The owner of a dog toy presses this button to choose how far it throws. It works through a 13.4 mm hole in a 2 mm panel; 6.5 mm behind the panel's back lies a circuit board with a 6 x 6 mm switch on the hole's axis, its plunger 5 mm above the board, which clicks after 0.25 mm at 3.2 N, and a bought rubber pad, 6 mm across and 3 mm high, goes between button and plunger. A paw or a heavy thumb may push with 50 N, which the switch must not have to carry; the button can't fall out to the front, and 50,000 are made a year.

The switch moves 0.25 mm and people push much harder than 3.2 N, so the button needs a stop of its own. A skirt round the switch ends 1 mm above the board and lands there. Its ring is about 49 mm², so 50 N presses with 1 MPa.

Inside, the roof is placed so that the pad hangs 0.3 mm above the plunger. Of the 1 mm of travel, 0.3 mm is free and 0.25 mm works the switch. The pad gives way for the remaining 0.45 mm.

A flange 16 mm across and 1.2 mm thick bears on the panel's back and traps the button there, with no clip or screw. The cap is 12.8 to 13 mm across, so it slides freely in the hole, and stands 1.5 mm proud with its edge rounded by 1 mm.

It is one ABS moulding, parted and gated at the flange, where the gate's mark is hidden. Being round, it fits in any position.

CAD program (FreeCAD, mm):

```python
"""Distance button."""

import math
import FreeCAD as App
import Part
from FreeCAD import Vector

WALL = 2
BUTTON_D, BUTTON_PLAY, BUTTON_TRAVEL, BUTTON_PAD = 13, 0.3, 1, (6, 3)  # the pad takes what travel the switch leaves
KEY_BOARD_Z = -8.5
TS_H = 5  # height of the switch's plunger over the board


def tan(degrees):
    return math.tan(math.radians(degrees))


def pillar(d, start, end, draft=1):
    """A round of diameter d at height start that widens by its draft toward height end."""
    sizes = [d / 2, d / 2 + abs(end - start) * tan(draft)][::1 if end > start else -1]
    return Part.makeCone(*sizes, abs(end - start), Vector(0, 0, min(start, end)))


BUTTON_ROOF = KEY_BOARD_Z + WALL + TS_H + BUTTON_PLAY + BUTTON_PAD[1]


def make_button():
    """Its flange bears on the panel's back, at z = 0; its skirt stops on the board."""
    skirt = KEY_BOARD_Z + WALL + BUTTON_TRAVEL
    button = pillar(BUTTON_D - 0.2, 3.5, 0, 1.5)
    button = button.makeFillet(1, [e for e in button.Edges if e.CenterOfMass.z > 3.4])
    flange = Part.makeCylinder(BUTTON_D / 2 + 1.5, 1.2, Vector(0, 0, -1.2))
    button = button.multiFuse([flange, pillar(BUTTON_D - 0.2, skirt, -1.2)])
    button = button.cut(pillar(BUTTON_D - 3.2, BUTTON_ROOF, skirt))
    return button.removeSplitter()


result = make_button()
Part.show(result)
```
